The clutch room in each joint of a suction arm is closed by this plate, which also carries the gear drive's output shaft; 600 are made a year. Taking the joint's axis and the underside of the 1 mm gasket under the housing as datum, with 0° towards the link, the housing has a 56 mm bore, M2.5 threads on 34 mm radius every 60° from 90° to 330°, and a sensor lead that needs a 5.5 mm way at 32 mm radius and 24°. The shaft runs in two 10 x 19 x 5 mm ball bearings, the upper face 1 mm below datum, and brings 230 N downwards and 162 N sideways at 18 mm below; a drive plate with a 26 mm hole, its top 11.5 mm below datum, hangs on five M3 screws through 5.5 mm high posts at 34 mm radius, at 60°, 120°, 180°, 240° and 300°, and a gear turns from 15.5 mm below.

Three things must share one axis: the housing's bore, the shaft's bearings and the drive plate. I turn the plate from 6061-T6, with the upper pilot and the bearing seat in one chucking. The pilot is 55.95 mm and rises 3 mm, through the gasket and into the housing.

The bearings sit one on the other in an 18.99 mm seat. The sideways load acts beyond them, so the lower one takes 162 x 14.5 / 5 = 470 N, which a bearing of this size stands at rest. A lip with a 17 mm hole catches only the outer ring and takes the 230 N.

Outside, the hub is 25.95 mm and reaches 14 mm below the gasket. I turn it afterwards, with the plate on an expanding mandrel in the bearing seat, so that it shares that axis. It enters the drive plate by 2.5 mm and stops 1.5 mm above the gear.

The flange is 6 mm thick, enough for M3 threads through it. Clearance holes for the M2.5 screws alternate with them on the same circle.

CAD program (build123d, mm):

```python
"""End plate, the right way up, with x towards the link. The brief's datum lies at z = -30."""

from functools import cache
from math import cos, radians, sin
from build123d import *

JOINT_D = 74
RIM_R = 34                  # circle of the rim screws and the posts
GASKET_T = 1
LEAD = 0.5                  # lead-in chamfer
PLAY = 0.05                 # comes off shafts and spigots
DRIVE_LOW = -29
CLUTCH_BORE = 56
END_TOP, END_LOW = DRIVE_LOW - GASKET_T, -36
END_SCREWS = range(90, 360, 60)     # between the posts; the sixth place, at 30 degrees, is left to the sensor lead
END_HUB_D, END_HUB_LOW = 26, -44
OUT_BEARING_D = 19
OUT_BEARING_W = 5
OUT_BEARING_TOP = -31
TRACK_R = 32
TAIL_ANGLE = 24
TAIL_D = 5.5
LOBES = (120, 180, 240)
INNER_POSTS = (60, 300)
CUT = Mode.SUBTRACT


def polar(r, angle):
    return r * cos(radians(angle)), r * sin(radians(angle))


def spun(profile):
    return Solid.revolve(Face(Wire.make_polygon([(r, 0, z) for r, z in profile])), 360, Axis.Z)


class Turned(BasePartObject):
    """A profile of (radius, height) revolved about z."""

    def __init__(self, profile, mode=Mode.ADD):
        super().__init__(spun(profile), mode=mode)


class Round(Turned):
    """A cylinder or ring between two heights."""

    def __init__(self, d, low, high, bore=0, mode=Mode.ADD):
        super().__init__([(bore / 2, low), (d / 2, low), (d / 2, high), (bore / 2, high)], mode)


TAIL = polar(TRACK_R, TAIL_ANGLE)
OUT_BEARING_LOW = OUT_BEARING_TOP - 2 * OUT_BEARING_W
PILOT_R, END_HUB_R, OUT_SEAT_R = (CLUTCH_BORE - PLAY) / 2, (END_HUB_D - PLAY) / 2, (OUT_BEARING_D - 0.01) / 2
END_PLATE_PROFILE = [(8.5, END_HUB_LOW), (END_HUB_R - LEAD, END_HUB_LOW), (END_HUB_R, END_HUB_LOW + LEAD), (END_HUB_R, END_LOW), (JOINT_D / 2, END_LOW),
                     (JOINT_D / 2, END_TOP), (PILOT_R, END_TOP), (PILOT_R, END_TOP + 2.5), (PILOT_R - LEAD, END_TOP + 3), (PILOT_R - 2.5, END_TOP + 3),
                     (PILOT_R - 2.5, END_TOP), (OUT_SEAT_R + LEAD, END_TOP), (OUT_SEAT_R, END_TOP - LEAD), (OUT_SEAT_R, OUT_BEARING_LOW), (8.5, OUT_BEARING_LOW)]


@cache
def make_end_plate():
    with BuildPart() as plate:
        Turned(END_PLATE_PROFILE)
        with Locations([polar(RIM_R, a) for a in END_SCREWS]):
            Round(2.9, END_LOW, END_TOP, mode=CUT)
        with Locations([polar(RIM_R, a) for a in LOBES + INNER_POSTS]):
            Round(3, END_LOW, END_TOP, mode=CUT)
        with Locations(TAIL):
            Round(TAIL_D, END_LOW, END_TOP, mode=CUT)
    return plate.part


result = make_end_plate()
```
